Water for a firefighting robot enters through this part, which joins a hose coupling outside to a valve inside at 10 bar and 1,200 L/min. From its seat on the rear wall, the valve's G2 port begins 33 mm inside and is 20 mm deep; the wall's hole is 68 mm and may lie 3 mm off centre, and a clamp ring with a 93 mm bore and a recess 100.4 mm across and 3 deep must hold the part at whatever angle its thread comes tight. The coupling has a male G2 thread 18.4 mm long that seals on a 2 mm flat washer, and under the washer hangs a strainer with a 53 × 1.5 mm rim and a basket 47 mm across and 70 long; the hose pulls with 400 N, and 40 are needed a year.

Since the thread may stop at any angle, nothing on the outside may depend on it. The part is therefore fully round and turned from aluminium bar, with a plain 100 × 3 mm flange for the clamp ring. Hard anodising protects the threads and the wet bore.

The inner end reaches 51 mm in, so 18 mm of G2 thread enters the valve. Behind it a 61 mm shank passes the wall with 3.5 mm all round, enough for the offset. G2 is a parallel thread and no washer lies at this end, so the thread must be set in the valve with pipe sealant, or water leaks into the hull.

Outside, a 92 mm body, which ends 45 mm from the seat, holds the coupling's thread. At its bottom a flat seat takes the washer, with a 1.5 mm step below for the strainer's rim. The basket hangs inside the 50 mm bore.

The thinnest wall is 3 mm, at the relief of the male thread. Pressure gives 1 × 50 / (2 × 3) = 8 MPa there. Water thrust and hose add 2,360 N on 500 mm², or 5 MPa.

The model, in CadQuery:

```python
"""Inlet body."""

import cadquery as cq

G2 = 59.6
WATERWAY = 50
TAIL_X = 783
GASKET_T = 2
VALVE_X = 687
VALVE_L = 130
G2_IN = 18
INLET_FLANGE = (100, 3)
INLET_BODY = (92, 45)
INLET_SHANK = 61
STRAINER_RIM = (53, 1.5)

RELIEF_D, RELIEF_L, WASHER_ROOM = 56, 4, 61  # the relief of a male thread; that of a female thread holds the hose washer
INLET_REACH = TAIL_X + GASKET_T - VALVE_X - VALVE_L / 2 + G2_IN
INLET_MALE, INLET_FEMALE = (-INLET_REACH, G2_IN + 2 - INLET_REACH), (INLET_BODY[1], INLET_BODY[1] - G2_IN + 2)


def inlet_body_section():
    """Half the section of the body, as points (radius, z)."""
    (flange, thick), (body, length), male, female = INLET_FLANGE, INLET_BODY, INLET_MALE[1], INLET_FEMALE[1]
    seat, (rim, rim_t) = female - RELIEF_L, STRAINER_RIM
    return [
        # male thread and shank
        (WATERWAY / 2 + 0.5, -INLET_REACH),
        (G2 / 2 - 1.5, -INLET_REACH),
        (G2 / 2, -INLET_REACH + 1.5),
        (G2 / 2, male),
        (RELIEF_D / 2, male),
        (RELIEF_D / 2, male + RELIEF_L),
        (INLET_SHANK / 2, male + RELIEF_L),
        (INLET_SHANK / 2, 0),
        # flange
        (flange / 2 - 0.5, 0),
        (flange / 2, 0.5),
        (flange / 2, thick - 0.5),
        (flange / 2 - 0.5, thick),
        # body
        (body / 2, thick),
        (body / 2, length - 1.5),
        (body / 2 - 1.5, length),
        # female thread, washer room, strainer seat and waterway
        (G2 / 2, length),
        (G2 / 2, female),
        (WASHER_ROOM / 2, female),
        (WASHER_ROOM / 2, seat),
        ((rim + 0.2) / 2, seat),
        ((rim + 0.2) / 2, seat - rim_t),
        (WATERWAY / 2, seat - rim_t),
        (WATERWAY / 2, -INLET_REACH + 0.5),
    ]


result = (
    cq.Workplane("XZ")
    .polyline(inlet_body_section())
    .close()
    .revolve(360, (0, 0, 0), (0, 1, 0))
)
```
